- Links a drive shaft to the disc magnet that it turns, inside a magnetic gripper.
- Datum: the shaft's axis, with z = 0 on the magnet's top face.
- Above: the shaft's end has a slot 14 mm wide whose middle lies 1 mm off the axis toward −x, with its floor at z = 6.
- Below: the magnet has two rim grooves for 5 mm pins, at x = −1, y = ±30.5. It also has a centre hole for a pilot, whose 8 mm spigot comes up through this part into the shaft.
- Everything turns inside a steel bore of 71 mm, between two poles that must not be bridged.
- Torque 7 N m, half a turn each way.
- Needed: 600 a year.

The bar must pass 7 N m from the shaft's slot to two pins without carrying flux from pole to pole, so it is stainless 303, milled from flat bar.

It is 13.9 mm wide for the 14 mm slot and 5 thick, which leaves 1 mm over the magnet. Its ends are rounded to 34.4 mm radius, 1.1 clear of the bore. Its sides and pin holes are shifted 1 mm with the slot, so the rotor enters its magnet one way round only.

The weakest section is at the 8 mm centre hole, with a section modulus of about 98 mm³. Even if an arm brought its full 3.5 N m there, that would be 36 MPa.

Both pin holes and the spigot hole are reamed 0.02 under size for a press fit. They are done in one set-up, because their spacing decides whether the pins find the grooves.

CAD program (CadQuery, mm):

```python
"""Cross bar. Non-magnetic. It lies in the drive shaft's slot, and carries the pilot and the two pins that enter the magnet's grooves.

Here z = 0 is the bar's underside, 1 mm above the magnet's top face.
"""

import cadquery as cq

SIDES = (-1, 1)
MOUTH = 0.3  # chamfer on reamed holes and on outer edges
PIN_PRESS = -0.02
PIN_ASIDE = 1  # drive pins and grooves lie toward the north pole, so that a rotor enters its magnet one way round
BAR_W = 14
BAR_T = 5
BAR_R = 34.4
BAR_PLAY = 0.1
PIN_D = 5
PIN_R = 30.5
SPIGOT_D = 8
PINS = [(-PIN_ASIDE, s * PIN_R) for s in SIDES]


bar = (
    cq.Workplane("XY")
    .center(PINS[0][0], 0)
    .rect(BAR_W - BAR_PLAY, 2 * BAR_R + 2)
    .extrude(BAR_T)
    .intersect(cq.Workplane("XY").circle(BAR_R).extrude(BAR_T))
    .faces(">Z")
    .workplane(origin=(0, 0, BAR_T))
    .pushPoints(PINS)
    .hole(PIN_D + PIN_PRESS)
    .faces(">Z")
    .workplane(origin=(0, 0, BAR_T))
    .hole(SPIGOT_D + PIN_PRESS)
    .faces("|Z")
    .edges()
    .chamfer(MOUTH)
)

result = bar
```
